In a servo motor's winding, one conductor joins four coil ends to the lead of their phase, at up to 30 A continuously and about 120 °C. Taking the motor's axis as datum and angles from the side of the leads, clockwise as seen from the groove's open side, it lies on edge in a plastic groove 1.1 mm wide and 3.5 mm deep at a mean radius of 68.5 mm, which is blocked for 5.8° round 180°; coil wires of 1.12 mm come up 1.15 mm inside that radius at 42°, 132°, 222° and 312° and are bent outward, and the lead's 2.6 mm conductor leaves outward at −2.5°. Wires are fused on with tongs, other conductors lie 4 mm away on either side, centre to centre, metal begins 9 mm above the groove's floor, and 6,000 are needed a year.

The lead lies almost opposite the gap, so each half of the ring feeds two coils and carries 15 A. A copper strip of 1 × 3 mm then runs at 5 A/mm².

The strip is blanked flat with all its connection points and rolled to radius. That needs no separate terminals and no joints but those to the wires.

Each wire gets an open fork, 6 mm high from the groove's floor, so it stands 2.5 mm clear for the tongs and keeps 3 mm from the metal above. The four coil forks are 4.4 mm wide with a 1.3 mm slot for the 1.12 mm wire. The lead's fork is 6 mm wide with a 2.8 mm slot. Their prongs are 1.55 and 1.6 mm wide. The fork tips are rounded by 0.5 mm.

The ring stops 3° short of 180° on both sides, 0.1 mm clear of the block at each end, so the block in the groove sets its angle.

The model, in CadQuery:

```python
"""Phase ring V.

The groove's floor is at z = 0 and the forks point to -z. Angle 0 is the ring's start, which lies at 183 degrees in the motor.
"""

import math
import cadquery as cq

TEETH = 12
BUS_T = 1
BUS_H = 3
BUS_FIRST_R = 60.5
BUS_PITCH = 4
BUS_GAP = 6
FORK_H, FORK_R, COIL_FORK, LEAD_FORK = 6, 0.5, (4.4, 1.3, 3), (6, 2.8, 3.4)  # width, slot, height of the slot's root
COIL_END_ANGLE = 3
LEAD_Y = {"W": 8.5, "U": 3, "V": -3, "earth": -8.5}  # how far to the side of the motor's axis each power lead runs
BUS_START = 180 + BUS_GAP / 2
BUS_R = {name: BUS_FIRST_R + k * BUS_PITCH for k, name in enumerate(("star", "U", "V", "W"))}
TOOTH_ANGLES = [(k + 0.5) * 360 / TEETH for k in range(TEETH)]
COIL_ENDS = [(bus, angle + side * COIL_END_ANGLE) for k, angle in enumerate(TOOTH_ANGLES) for bus, side in (("UVW"[k % 3], -1), ("star", 1))]


def bus_forks(name):
    """A bus ring's forks, by their angle from its start: one for each coil end, and a wider one for the phase's lead."""
    forks = [(angle, COIL_FORK) for bus, angle in COIL_ENDS if bus == name]
    forks += [(math.degrees(math.asin(LEAD_Y[name] / BUS_R[name])), LEAD_FORK)] if name in LEAD_Y else []
    return sorted(((angle - BUS_START) % 360, fork) for angle, fork in forks)


name = "V"

r = BUS_R[name]
bus = (
    cq.Workplane("XZ")
    .moveTo(r, -BUS_H / 2)
    .rect(BUS_T, BUS_H)
    .revolve(360 - BUS_GAP, (0, 0, 0), (0, 1, 0))
)
tube = cq.Workplane("XY").circle(r + BUS_T / 2).circle(r - BUS_T / 2).extrude(-FORK_H)

for angle, (width, slot, root) in bus_forks(name):
    fork = (
        cq.Workplane("YZ", origin=(r, 0, 0))
        .polyline([
            (-width / 2, 0),
            (-width / 2, -FORK_H),
            (-slot / 2, -FORK_H),
            (-slot / 2, -root),
            (slot / 2, -root),
            (slot / 2, -FORK_H),
            (width / 2, -FORK_H),
            (width / 2, 0),
        ])
        .close()
        .extrude(BUS_T, both=True)
        .edges("|X and (not >Z)")
        .fillet(FORK_R)
        .rotate((0, 0, 0), (0, 0, 1), angle)
    )
    bus = bus.union(fork.intersect(tube))

result = bus
```
